- In a two-finger gripper, this part takes the servo's turn, swings one finger and drives the opposite crank.
- Datum: the servo's output axis, with 0° along the line to the finger's pin.
- Servo disc: 20 mm across, M3 threads on a 14 mm circle. A screw head 5.6 mm across stands in its middle.
- Finger: hangs on an M3 screw 31 mm from the axis.
- Opposite crank: 1:1, its axis 30 mm away, toothed to module 2, 20° pressure angle, 12.5 mm root radius. Its arm mirrors this one, and its teeth run at 24° pitch from 60° to 204°, measured from its own finger's pin in the mirrored sense. Contact wanders from 88° to 154° as the jaws go from squeezing to open.
- Torque: 1.0 N m at stall. If this finger is free and the other jams, all of it crosses the teeth.
- Slow, dry, intermittent running; 1,000 a year.

Contact moves over only 66°, so a full gear would be wasted. Seven teeth at 24° pitch, from 48° to 192°, leave about one and a half pitches beyond each end of the travel. The start at 48° is half a pitch off the mate's 60°, so teeth meet gaps when the two arms mirror each other. The arm and teeth are one flat outline in 2 mm 5052, which the laser cuts in one pass without a hob.

At stall the teeth carry 1.0 / 0.015 = 67 N. The root stress is 67 / (2 x 2 x 0.29) = 58 MPa, against a yield of about 160 MPa. Tooth tips at 16.8 mm radius clear the mate's root by 0.7 mm, and each root has a 0.6 mm fillet.

An 8 mm centre hole clears the disc's screw head. Two screw holes are drilled to 3.1 mm, a close fit that centres the crank on the disc. The finger's pivot is reamed to 3.05 mm at the end of an 8.5 mm wide arm. It is tumbled and clear anodised.

The model, in CadQuery:

```python
"""Drive crank."""

import math
import cadquery as cq

SHEET = 2
PIVOT_HOLE = 3.05  # reamed, to run on an M3 screw
HORN_PCD = 14  # standard 25T disc horn: four M3 holes
CENTRE_HOLE = 8
MODULE, TEETH, PRESSURE_ANGLE = 2, 15, 20
TIP_R, ROOT_R, BACKLASH, ROOT_FILLET = 16.8, 12.5, 0.3, 0.6
SECTOR_TEETH, FIRST_TOOTH = 7, 48
GEAR_Y = MODULE * TEETH / 2
CRANK, CRANK_W = 31, 8.5
CRANK_SCREW_HOLE = 3.1  # drilled close, to centre the drive crank on its horn


def on_horn_circle(*angles, about=(0, 0)):
    return [(about[0] + HORN_PCD / 2 * math.cos(math.radians(a)), about[1] + HORN_PCD / 2 * math.sin(math.radians(a))) for a in angles]


def tooth():
    """One involute tooth along +x; each flank is a radial foot and an arc through three points of the involute."""
    base_r = GEAR_Y * math.cos(math.radians(PRESSURE_ANGLE))
    involute = lambda r: math.tan(a := math.acos(base_r / r)) - a
    half = lambda r: (math.pi * MODULE - BACKLASH) / (4 * GEAR_Y) + involute(GEAR_Y) - involute(max(r, base_r))
    flank = [(r * math.cos(half(r)), r * math.sin(half(r))) for r in (ROOT_R - 1, base_r, GEAR_Y, TIP_R)]
    other = [(x, -y) for x, y in flank]
    return (
        cq.Workplane("XY")
        .moveTo(*flank[0])
        .lineTo(*flank[1])
        .threePointArc(flank[2], flank[3])
        .lineTo(*other[3])
        .threePointArc(other[2], other[1])
        .lineTo(*other[0])
        .close()
        .extrude(SHEET)
    )


def crank_blank(first_tooth, way):
    """A toothed sector with an arm along +x; the teeth run on from first_tooth, anticlockwise for way 1."""
    blank = cq.Workplane("XY").circle(ROOT_R).extrude(SHEET)
    for i in range(SECTOR_TEETH):
        blank = blank.union(tooth().rotate((0, 0, 0), (0, 0, 1), first_tooth + way * i * 360 / TEETH))
    arm = cq.Workplane("XY").center(CRANK / 2, 0).slot2D(CRANK + CRANK_W, CRANK_W).extrude(SHEET)
    return (
        blank.union(arm)
        .edges("|Z")
        .filter(lambda e: abs(math.hypot(e.Center().x, e.Center().y) - ROOT_R) < 0.01)
        .fillet(ROOT_FILLET)
    )


crank = (
    crank_blank(FIRST_TOOTH, 1)
    .faces(">Z")
    .workplane(origin=(0, 0, 0))
    .hole(CENTRE_HOLE)
    .pushPoints(on_horn_circle(0, 180))
    .hole(CRANK_SCREW_HOLE)
    .pushPoints([(CRANK, 0)])
    .hole(PIVOT_HOLE)
)

result = crank
```
